This piece is the body of a table-top fly trap: it holds the bait and carries the drive. Datum: trap axis, table at z = 0, x toward the motor; mm.

- Cover, turning anticlockwise: 12 comb teeth at radii 41.25 to 79.75, pitch 3.5, up to 1.25 thick, feet at z 61. The outer teeth lead. Wing underside z 69.5; skid at radius 83.25, z 61.5. Its door and the floor's fly hole are 96° apart and need a wall between them. Over the well the cover has a raised roof, underside z 70.5, and round it a wall of inner radius 35.4, foot at z 60.7.
- Spindle: journal 9, collar underside z 56; cover sleeve 11.6 above.
- Floor wheel: radius 41, top z 52.3; kerb from radius 37, top z 53.8.
- Pinion at (50, 0): teeth radius 11, top z 53; hub radius 4.6, top z 56.4.
- Motor ears (58, ±19.5), z 44; housing screws (63, ±43.5), z 36; all 2.9.
- Housing rim: radius 84.5 to 86.3, top z 46.2.
- Box flange: radius 87.7, z 45 to 46.5; pulls off by hand.

Syrup must stay off the gears. 200,000 a year.

One ABS injection moulding puts hub and motor bosses in the same mould, which fixes the 50 mm gear centres.

The disc is closed, 1.8 mm thick, with its top at z 60 and a rim 1.5 mm higher, so syrup stays on it or runs into the well. Five grooves, 0.8 mm deep, hold the bait.

Door and hole are 96° apart, so five vanes at 72° always leave one between them. Each vane has a row of 13 fins at 3.5 mm pitch, midway between the comb's circles. They lean clockwise toward the outside, against the comb, so the crossing point travels inward. At 1.3 mm thick, tapering to about 1 mm, they clear the teeth by 0.6 mm; at 8.5 mm high, the wing by 1 mm.

The hub's bore is 9.3 mm at its step. Four ramped lugs stand 0.95 mm into the skirt and hold the box. Forked ribs straddle the housing's rim with 0.3 mm on each side; once that play is used up, they take side loads off its posts.

CAD program (CadQuery, mm):

```python
"""Ring frame."""

import math
import cadquery as cq

WALL, SHELL = 1.5, 1.8  # gears, cover and box; frame and housing
DRAFT = 0.6
PLAY = 0.3
RUN = 0.15
RING_R, RING_Z, STEP_R, STEP_Z, RING_TOP = 90, 42, 87, 48.3, 61.5
SKIRT_R, SEAT_Z = 88, 46.5  # inside of the skirt, and seat of the box
RIM_SPAN = STEP_R - 13, RING_R + 5  # radii between which all features of the rim lie
LUG_ANGLES, LUG = [side * angle for angle in (60, 135) for side in (1, -1)], 0.95  # lugs that hold the box
FORK_ANGLES = [side * angle for angle in (13, 37) for side in (1, -1)]  # ribs that straddle the housing's rim
POSTS, POST_Z = [(63, side * 43.5) for side in (1, -1)], 36  # posts for the housing
NOTCH_W, NOTCH_Z = 23, 53.6  # where the gears pass through the wall of the motor bay
DISC_R, DISC_Z, ROWS = 81.2, 60, 5
DECK_Z = DISC_Z - SHELL  # its underside
FIN_R, FIN_PITCH, FIN_H, FIN_TAIL_H, FIN_ROOT, FIN_TIP = 39.5, 3.5, 8.5, 4, 1.3, 1
FINS = [  # tail, knee and head of each fin from the inside out, in degrees clockwise from its vane
    (0, 8.5, 17.5), (7.5, 17, 24.5), (14, 24, 30.5), (20.5, 30, 36.5), (26, 36, 42), (32, 41.5, 47.5), (37, 46, 52.5),
    (41.5, 50, 57.5), (46.5, 55, 63), (51, 59.5, 68), (56, 64.5, 74), (61.5, 69.5, 80), (67, 75.5, 88.5)]
RAKE = 0.7  # how far the leading end of a fin or comb tooth leans back
BEVEL, LAND = 25, 0.5  # that end is bevelled on its inner side, and sheds toward the well
GROOVE, GROOVE_W, GROOVE_DEEP = ((48, 11), (59.5, -6), (67, -18.5)), 6.5, 0.8  # centre line as radius and angle
PIP_AT, PIP_R, PIP_H = 0.85, 2.8, 0.6  # a low dome in each groove, by its share of the groove's length
WELL_R, VANE_TOP, VANE_BEADS, HUB_D = 34.5, 69.8, (12, 30), 14.4
WELL_Z, THRUST_Z = 52.9, 56  # foot of the well, and the step in the hub that carries all that turns
MODULE = 1
GATE_TEETH, PINION_TEETH = 80, 20
CENTRES = MODULE * (GATE_TEETH + PINION_TEETH) / 2
JOURNAL_D = 9
SHAFT_OFFSET = 8
MOTOR_X = CENTRES + SHAFT_OFFSET
EARS = [(MOTOR_X, side * 19.5) for side in (1, -1)]
EAR_Z = 44
PILOT_D = 2.3
BOSS_D = 6.2
SLEEVE_D = 11.6
CUP_R = 86.3
LENS_X = 126
RIB_ANGLE = 88
TURNS = [cq.Location((0, 0, 0), (0, 0, 1), 360 / ROWS * k) for k in range(ROWS)]


def polar(r, angle):
    return r * math.cos(math.radians(angle)), r * math.sin(math.radians(angle))


def lean(height, angle=DRAFT):
    return height * math.tan(math.radians(angle))


def polygon(points):
    """A flat outline; a third number rounds that corner."""
    corners = [p[:2] for p in points]
    sketch = cq.Sketch().polygon(corners + corners[:1])
    for x, y, radius in (p for p in points if len(p) == 3):
        sketch = sketch.vertices(cq.selectors.NearestToPointSelector((x, y, 0))).fillet(radius).reset()
    return sketch


def spin(body, angle):
    """A body turned about z."""
    return body.rotate((0, 0, 0), (0, 0, 1), angle)


def all_rows(body):
    """A copy of a body for each row."""
    return body.newObject([shape.moved(turn) for turn in TURNS for shape in body.vals()])


def turned(*points, arc=360):
    """A section (r, z) revolved about z; a part turn is centred on +x."""
    body = cq.Workplane("XZ").placeSketch(polygon(points)).revolve(arc, (0, 0, 0), (0, 1, 0))
    return spin(body, -arc / 2) if arc < 360 else body


def radial(start, end, *points):
    """A side view (y, z) drawn out along x."""
    return cq.Workplane("YZ", origin=(start, 0, 0)).placeSketch(polygon(points)).extrude(end - start)


def tapered(start, end, z0, width0, z1, width1):
    """A radial slab whose width changes with height."""
    return radial(start, end, (-width0 / 2, z0), (width0 / 2, z0), (width1 / 2, z1), (-width1 / 2, z1))


def blade(r, z0, root, z1, tip, *side):
    """A fin or comb tooth: a tapered arc about the axis, trimmed to its side view, which starts at the root of its leading end."""
    ahead, point = math.copysign(1, side[0][0]), r + root / 2 - LAND
    body = turned((r - root / 2, z0), (r + root / 2, z0), (r + tip / 2, z1), (r - tip / 2, z1), arc=40)
    body = body.intersect(radial(r - 5, r + 2, *side))
    end = cq.Plane((0, 0, z0), (*polar(1, math.degrees(math.asin(side[0][0] / r))), 0), (0, 0, 1))
    bevel = [(point + lean(1, BEVEL), ahead), (point - 3, ahead), (point - lean(4, BEVEL), -4 * ahead)]
    outline = cq.Wire.makePolygon([end.toWorldCoords(p) for p in bevel], close=True)
    slant = end.xDir * ((tip - root) / 2) - end.yDir * (ahead * RAKE) + end.zDir * (z1 - z0)
    return body.cut(cq.Workplane(obj=cq.Solid.extrudeLinear(cq.Face.makeFromWires(outline), slant)))


def boss(root, tip):
    """A drafted boss with the pilot hole of a tapping screw."""
    draft, mouth = lean(abs(tip - root)), PILOT_D / 2 + 0.05
    return turned((mouth, tip), (BOSS_D / 2, tip), (BOSS_D / 2 + draft, root), (mouth - draft, root))


channel, rib_top = RING_TOP - SHELL, DISC_Z - 0.1  # roof of the rim's hollow, and where the ribs end in it

row = cq.Workplane()
for k, (tail, knee, head) in enumerate(FINS):
    r, middle = FIN_R + k * FIN_PITCH, (tail + head) / 2
    y = lambda angle: polar(r, middle - angle)[1]
    side = (y(head) - RAKE, DISC_Z), (y(tail), DISC_Z), (y(tail) - 0.4, DISC_Z + FIN_TAIL_H, 1.2), (y(knee), DISC_Z + FIN_H, 3), (y(head), DISC_Z + FIN_H, 1.2)
    row = row.add(spin(blade(r, DISC_Z, FIN_ROOT, DISC_Z + FIN_H + 0.1, FIN_TIP, *side), -middle))

groove = cq.Edge.makeThreePointArc(*[cq.Vector(*polar(*point)) for point in GROOVE])


def slot(z, width):
    """A round-ended slot along the groove's centre line, from z down."""
    half = width / 2
    beside = lambda t, d: groove.positionAt(t) + groove.tangentAt(t).cross(cq.Vector(0, 0, 1)) * d
    start = beside(0, half)
    return (
        cq.Workplane("XY", origin=(0, 0, z))
        .moveTo(start.x, start.y)
        .threePointArc(beside(0.5, half), beside(1, half))
        .threePointArc(groove.positionAt(1) + groove.tangentAt(1) * half, beside(1, -half))
        .threePointArc(beside(0.5, -half), beside(0, -half))
        .threePointArc(groove.positionAt(0) - groove.tangentAt(0) * half, start)
        .close()
        .extrude(-GROOVE_DEEP)
    )


pip = (
    cq.Workplane("XY")
    .sphere(PIP_R)
    .translate((0, 0, PIP_H - PIP_R))
    .intersect(cq.Workplane("XY").box(3 * PIP_R, 3 * PIP_R, PIP_R, centered=(True, True, False)))
)

# parts the motor bay from the catch, and closes round the gears
partition = (
    turned((CUP_R - 1.35, rib_top), (CUP_R - 1.2, SEAT_Z), (CUP_R - 0.15, SEAT_Z), (CUP_R, rib_top))
    .translate((LENS_X, 0, 0))
    .intersect(cq.Workplane("XY").circle(STEP_R - 1).extrude(RING_TOP))
    .cut(tapered(0, CENTRES, SEAT_Z, NOTCH_W + 0.2, NOTCH_Z, NOTCH_W))
)

# the raised rim keeps the bait in, and the disc roofs the drive
ring = turned((SKIRT_R + 0.05, RING_Z), (RING_R, RING_Z), (RING_R - 0.1, STEP_Z, 1.4), (STEP_R, STEP_Z, 0.6), (STEP_R - 0.2, RING_TOP, 2.2),
              (DISC_R + 0.05, RING_TOP, 0.6), (DISC_R, DISC_Z), (WELL_R, DISC_Z), (WELL_R - 0.1, WELL_Z), (WELL_R + SHELL - 0.2, WELL_Z),
              (WELL_R + SHELL, DECK_Z, 0.6), (DISC_R + SHELL, DECK_Z, 0.6), (DISC_R + SHELL + 0.05, channel, 0.6), (STEP_R - 2, channel, 0.6),
              (STEP_R - SHELL, SEAT_Z), (SKIRT_R, SEAT_Z))

# the grooves stand out below
ring = ring.union(all_rows(slot(DECK_Z, GROOVE_W + 2 * WALL)))
ring = ring.cut(all_rows(slot(DISC_Z, GROOVE_W).faces("<Z").edges().fillet(0.6)))
floor = DISC_Z - GROOVE_DEEP
ring = ring.union(all_rows(pip.translate(groove.positionAt(PIP_AT) + cq.Vector(0, 0, floor))))

# hub, and vanes with their ejector beads
reach = WELL_R + 0.3
vanes = (
    cq.Sketch()
    .circle(HUB_D / 2 + 0.2)
    .push([turn * cq.Location((reach / 2, 0, 0)) for turn in TURNS])
    .rect(reach, SHELL)
    .reset()
    .push([turn * cq.Location((r, 0, 0)) for r in VANE_BEADS for turn in TURNS])
    .circle(1.7)
    .reset()
    .clean()
)
ring = ring.union(cq.Workplane("XY", origin=(0, 0, WELL_Z)).placeSketch(vanes).extrude(VANE_TOP - WELL_Z, taper=DRAFT))
journal, sleeve = JOURNAL_D / 2 + RUN, SLEEVE_D / 2 + RUN  # the spindle runs in the hub's foot, the cover's sleeve above it
ring = ring.cut(turned((0, WELL_Z), (journal - lean(THRUST_Z - WELL_Z), WELL_Z), (journal, THRUST_Z), (sleeve - lean(VANE_TOP - THRUST_Z), THRUST_Z),
                       (sleeve, VANE_TOP), (0, VANE_TOP)))
ring = ring.union(partition)

lug = turned((SKIRT_R + 0.5, RING_Z), (SKIRT_R + 0.05, RING_Z), (SKIRT_R - LUG, RING_Z + 1.7), (SKIRT_R - LUG, RING_Z + 2),
             (SKIRT_R + 0.5, RING_Z + 4), arc=6)
for angle in LUG_ANGLES:  # ramped both ways, so that the box clicks in and pulls off
    ring = ring.union(spin(lug, angle))

inner, outer, prong = CUP_R - SHELL - PLAY, CUP_R + PLAY, SEAT_Z - 3
fork = turned((inner - 2.2, prong), (inner - 0.5, prong), (inner, SEAT_Z), (outer, SEAT_Z), (outer + 0.5, prong), (SKIRT_R + 0.5, prong),
              (SKIRT_R + 0.5, SEAT_Z + 0.5), (STEP_R - 1, SEAT_Z + 0.5), (STEP_R - 1, rib_top), (inner - 2.4, rib_top), arc=10)
fork = fork.intersect(tapered(*RIM_SPAN, prong, 1.15, rib_top, 1.5))
for angle in FORK_ANGLES:  # they take a push on the switch and a pull on the lead off the posts
    ring = ring.union(spin(fork, angle))

gusset = turned((DISC_R + 1, SEAT_Z), (STEP_R - 1, SEAT_Z), (STEP_R - 1, rib_top), (DISC_R - 2, rib_top), arc=10)
gusset = gusset.intersect(tapered(*RIM_SPAN, SEAT_Z, 1.1, rib_top, 1.4))
for angle in (RIB_ANGLE, -RIB_ANGLE):  # gussets under the rim
    ring = ring.union(spin(gusset, angle))

for places, z in ((EARS, EAR_Z), (POSTS, POST_Z)):
    for place in places:
        ring = ring.union(boss(DECK_Z, z).translate((*place, 0)))

ring = ring.union(all_rows(row))

result = ring
```
